- The wearing face of one battery pole, in a pack that customers slide in and out of a toy.
- Datum (mm): the centre of its place on an upright circuit board, which is 6.2 high.
- It sits on the board's front face. In front of it the case has a slot 2.8 wide.
- A gold-plated spring finger 2.0 wide presses on it with about 1.3 N, some 0.9 above centre. Play may shift that point by a few tenths in any direction.
- Current: 4 A at full load.
- 400,000 a year.

A bare copper pad would serve electrically, but a spring finger presses on it at every battery change. A separate plate puts solid metal there. Brass conducts well, solders easily and blanks cleanly from strip, and nickel plating keeps the face hard and bright.

At 2.4 mm wide the plate is wider than the 2.0 mm finger and still passes the 2.8 mm slot with 0.2 mm a side. It is 5 mm high, so the finger lands 1.6 mm from the upper edge, well beyond the play, and 0.6 mm of board stays free above and below.

Strip 0.3 mm thick has a section of 2.4 × 0.3 = 0.72 mm², ample for 4 A over so short a path. The corners are rounded to 0.4 mm. The piece is flat, so one blanking step gives its whole shape.

CAD program (build123d, mm):

```python
"""Contact plate, drawn lying flat: y runs up the board, and z through the plate's thickness."""

from functools import cache
from build123d import *

PLATE, PLATE_T, PLATE_R = (2.4, 5), 0.3, 0.4


def rectangle(x0, x1, y0, y1, r=0):
    with BuildSketch() as plan:
        with Locations(((x0 + x1) / 2, (y0 + y1) / 2)):
            RectangleRounded(abs(x1 - x0), abs(y1 - y0), r) if r else Rectangle(abs(x1 - x0), abs(y1 - y0))
    return plan.sketch


@cache
def make_contact_plate():
    with BuildPart() as plate:
        extrude(rectangle(-PLATE[0] / 2, PLATE[0] / 2, -PLATE[1] / 2, PLATE[1] / 2, PLATE_R), amount=PLATE_T)
    return plate.part


result = make_contact_plate()
```
